Each side of a palletizer's lifting table has a deck rail of 50 x 100 x 4 mm tube, and this second rail runs below it to stiffen it. Eleven steel blocks, each 12 x 40 mm and 15 mm high, join the two at a pitch of 162.7 mm, and a leg 50 mm square stands at either end, with 1,920 mm between the legs. Under a full stack the pair carries 4.4 kN m at mid-length. With the table down, a tube of the machine's base lies 220 mm below the deck rail's underside. The hall is dusty, and 80 rails are needed a year.

Set apart from the deck rail, this one acts as the lower chord of a deep beam. I use S235 tube, 50 mm wide to match the deck rail, 90 mm high and 3 mm thick, sawn to 1,920 mm so that it just fits between the legs.

With the 15 mm blocks, the two tubes' centres lie 110 mm apart. If they work fully together, the pair's second moment of area at the vent hole is about 7.6 million mm4, and its neutral axis lies 110 mm above this rail's underside. There 4.4 kN m gives a pull of about 64 MPa, against a yield point of 235 MPa. A 3 mm wall is therefore enough, and the table stays lighter. The rail ends 105 mm below the deck rail, well above the base.

The legs seal both ends in welding. A 6 mm hole in the middle of the underside lets the hot air out.

The model, in CadQuery:

```python
"""Lower rail, from its middle, which lies 60 mm below the deck rail's underside."""

import cadquery as cq

THIN_WALL = 3
CORNER = 1.5  # a tube's corner radius, in walls
VENT = 6  # lets the air out of a tube as it is welded shut
TABLE_X = 1250
RAIL_W, TABLE_HALF = 50, 1065
LOWER_H = 90
LEG_X = (TABLE_X - TABLE_HALF + RAIL_W / 2, 2180)

length = LEG_X[1] - LEG_X[0] - RAIL_W

bore = (
    cq.Workplane("XY")
    .box(length, RAIL_W - 2 * THIN_WALL, LOWER_H - 2 * THIN_WALL)
    .edges("|X")
    .fillet((CORNER - 1) * THIN_WALL)
)
vent = cq.Workplane("XY", origin=(0, 0, -LOWER_H / 2)).circle(VENT / 2).extrude(THIN_WALL + 1)

result = (
    cq.Workplane("XY")
    .box(length, RAIL_W, LOWER_H)
    .edges("|X")
    .fillet(CORNER * THIN_WALL)
    .cut(bore)
    .cut(vent)
)
```
